An underwater vehicle hangs from its tether by this part, which must survive the tether's breaking load of 6,870 N straight up. It anchors in an 8 mm steel plate with two 13 mm holes, 48 mm apart. Measured from the plate's top face, a foam roof lies 32 mm up, and two steel sleeves of 13 mm bore line the way through it above the holes; the foam may carry no load. The part may rise 95 mm above the plate, and a pressure housing lies 22 mm below the plate's underside. A shackle up to 25 mm thick must pass through it. It lives in sea water, and 15 are needed a year.

Two holes and a shackle ask for a U. I bend it from 12 mm cold-drawn 316 rod, so the legs pass the 13 mm holes and take M12 threads directly, with no weld in the load path. The legs stand 48 mm apart, which leaves 36 mm between them for the shackle.

In tension each leg carries 3,435 N on 84 mm², only 41 MPa. The crown decides. Taken as half a ring on short legs, it sees 0.36 x 6,870 x 24 = 59 N m on 170 mm³, or 350 MPa, and about a fifth more at the inside of the bend. The rod yields at 500 MPa; annealed rod would bend for good.

The U is 108 mm high. Its feet reach 17 mm below the plate for lock nuts and stay clear of the housing. The threads run 68 mm up, enough for a second pair of nuts on top of the sleeves, and stop 10 mm short of the bend.

CAD program (build123d, mm):

```python
"""Lifting bail. Its feet stand on z = 0, which is 25 mm below the plate's top face.
BAIL_FOOT_Z and BAIL_TOP_Z are heights on the vehicle, where that face lies at 571."""

from functools import cache
from build123d import *

BAIL_D = 12
BAIL_R = 24
BAIL_FOOT_Z = 546
BAIL_TOP_Z = 654


def arch(rod_d, r, height):
    leg = height - r - rod_d / 2
    with BuildPart() as rod:
        with BuildLine(Plane.YZ) as path:
            Line((r, 0), (r, leg))
            ThreePointArc((r, leg), (0, leg + r), (-r, leg))
            Line((-r, leg), (-r, 0))
        with BuildSketch():
            with Locations((0, r)):
                Circle(rod_d / 2)
        sweep(path=path.line)
        chamfer(rod.edges().group_by(Axis.Z)[0], 0.5)
    return rod.part


@cache
def make_lifting_bail():
    return arch(BAIL_D, BAIL_R, BAIL_TOP_Z - BAIL_FOOT_Z)


result = make_lifting_bail()
```
